Between a load cell and the top tray of a serving robot there is a gap to bridge. The cell is 30 mm wide. Its top has two M6 threads, 15 mm apart across its width and 12 mm from its end. The tray's 5 mm plate has two countersunk M6 holes at the same pitch, and its underside lies 37.5 mm above the cell.

On the way up, the piece passes a 38 × 38 mm opening in a cover, centred on the screws. It must never touch the cover, or the tray's weight reads wrong. A 10 kg load may stand 150 mm off the centre of the tray. Spills are kept away from the opening. One per robot, 2,000 a year.

The off-centre load gives 100 N × 150 mm = 15 Nm. Tipping toward the cell's near end, the joint pivots 12 mm from the screws, so each of the two carries about 625 N, which is easy for M6.

A solid block keeps both joints flat and stiff. I saw it from 30 mm square 6061 bar to a length of 37.5 mm; the stock size matches the cell's width and leaves 4 mm to the cover on every side. A narrower block would shorten the lever that holds the tray level.

Two 6.6 mm holes run right through, 15 mm apart, so one pair of long screws clamps plate, block and cell together. The block needs no threads of its own.

CAD program (CadQuery, mm):

```python
"""Top block."""

import cadquery as cq

WALL = 3                    # the mouldings
TOP_TRAY_Z = 1092
TRAY_H = 11
SHELF_TRAY_H = 16
TRAY_DISH = 3.5
HEAD_Z = 1023
HEAD_T = 5
HEAD_TOP = HEAD_Z + HEAD_T
CELL_PITCH = 15
BLOCK_CELL = (30, 130, 22)
SPACER_T = 4
PLATE_T = 5
CLEAR = {3: 3.4, 4: 4.5, 5: 5.5, 6: 6.6}        # clearance holes


def both(points):
    """The points and their mirror images across x = 0."""
    return [(s * p[0], *p[1:]) for p in points for s in (1, -1)]


def plate_z(rim_z, height=SHELF_TRAY_H):
    """The underside of the plate that carries a tray."""
    return rim_z + height - TRAY_DISH - WALL - PLATE_T


def cell_screws(y):
    return both([(CELL_PITCH / 2, y)])


BLOCK_Z = HEAD_TOP + SPACER_T + BLOCK_CELL[2]
BLOCK_H = plate_z(TOP_TRAY_Z, TRAY_H) - BLOCK_Z

riser = (
    cq.Workplane("XY")
    .box(BLOCK_CELL[0], BLOCK_CELL[0], BLOCK_H, centered=(True, True, False))
    .faces(">Z")
    .workplane()
    .pushPoints(cell_screws(0))
    .hole(CLEAR[6])
)

result = riser
```
